In a 48 V power shelf this conductor takes a rectifier's 56 A return current from an M5 post to a busbar and also earths that busbar to the chassis. Measured from the centre of the first post's flat top, and all on one straight line, the busbar's top face is 2 mm up with its M5 screw 207.6 mm along and its edges at 199.6 and 215.6 mm, and an M5 stud stands 230.6 mm along on a painted steel floor 15.4 mm down. A live strip and its screw heads fill the same line from 15 to 194.6 mm, up to 8.2 mm high; a circuit board ends at 215.6 mm, an earthed side wall stands at 240.5 mm and an earthed cover 26.2 mm up; production is 20,000 a year.

The live strip lies right in the way, so this link has to go over it. I bend tinned copper of 12 × 2 mm into a bridge whose underside is 12 mm up, 3.8 mm clear of the highest live screw head. Its first upright leg stands 5.5 mm from the live strip.

The section carries 56 A at 56 / 24 = 2.3 A/mm². Beyond the bridge the link lies flat on the busbar, then drops 3 mm outside the board's edge to a foot on the chassis floor. One piece therefore makes both the power joint and the earth bond, and there's no separate earth strap to forget. The floor's paint must be masked round the stud, 18 mm along the bar and 15 mm across it; otherwise the foot rests on paint and the bond hangs on the nut and the stud's thread.

All bends have a 2 mm inside radius and run across the bar, so it can be made from flat stock on simple tools. Three 6.5 mm holes leave room for the posts' scatter.

CAD program (FreeCAD, mm):

```python
"""Return link. It bridges the live strip; its foot earths the return at a stud in the chassis floor.
x = 0 is the chassis's middle, y = 0 the bar's centre line, z = 0 the underside of the chassis floor.
The centre of the first post's flat top is at (-21.6, 0, 16.4)."""

import FreeCAD as App
import Part
from FreeCAD import Vector

T = 1
MODULE_W = 105
MODULE_PLAY = 0.3
DIVIDER_T = 4
BAY_PITCH = MODULE_W + 2 * MODULE_PLAY + DIVIDER_T
DIVIDERS = [-198 + i * BAY_PITCH for i in range(4)]
BAYS = [x + BAY_PITCH / 2 for x in DIVIDERS[:3]]  # monitor, rectifier, rectifier
POWER_T = 2.4
BACKPLANE_Z = 5
BACKPLANE_TOP = BACKPLANE_Z + POWER_T
POST_H = 9
POST_TOP = BACKPLANE_TOP + POST_H
BUS_X = (165, 186)
BUS_T = 2
BUS_Y = 298
BUS_HOLE = 6.5
LINK_X, LINK_W, LINK_RISE, EARTH_STUD = (BAYS[1] + 34, BAYS[1] + 12), 12, 12, (209, BUS_Y)  # the first rectifier's -48 V and return

low, end, high, foot = POST_TOP + BUS_T / 2, POST_TOP + 1.5 * BUS_T, POST_TOP + BUS_T / 2 + LINK_RISE, T + BUS_T / 2
up, down, drop = LINK_X[1] + 8.5, BUS_X[1] - 8.5, BUS_X[1] + 12
start, stop = LINK_X[1] - 7, EARTH_STUD[0] + 7
holes = (LINK_X[1], BUS_X[1], EARTH_STUD[0])

# Corners of the sheet's upper and lower sides, half a thickness off the centre line
h = BUS_T / 2
upper = [(up - h, low + h), (up - h, high + h), (down + h, high + h),
         (down + h, end + h), (drop + h, end + h), (drop + h, foot + h)]
lower = [(up + h, low - h), (up + h, high - h), (down - h, high - h),
         (down - h, end - h), (drop - h, end - h), (drop - h, foot - h)]

outline = [(start, low + h), *upper, (stop, foot + h),
           (stop, foot - h), *reversed(lower), (start, low - h)]
points = [Vector(x, -LINK_W / 2, z) for x, z in outline]
bar = Part.Face(Part.makePolygon(points + points[:1])).extrude(Vector(0, LINK_W, 0))

# Bends: inner radius BUS_T, outer radius 2 * BUS_T
upper_radii = [BUS_T, 2 * BUS_T, 2 * BUS_T, BUS_T, 2 * BUS_T, BUS_T]
lower_radii = [3 * BUS_T - r for r in upper_radii]
for (x, z), r in zip(upper + lower, upper_radii + lower_radii):
    corner = Vector(x, 0, z)
    edge = min(bar.Edges, key=lambda e: e.CenterOfMass.distanceToPoint(corner))
    bar = bar.makeFillet(r, [edge])

bores = [Part.makeCylinder(BUS_HOLE / 2, high + h, Vector(x, 0, 0)) for x in holes]

result = bar.cut(bores)
Part.show(result)
```
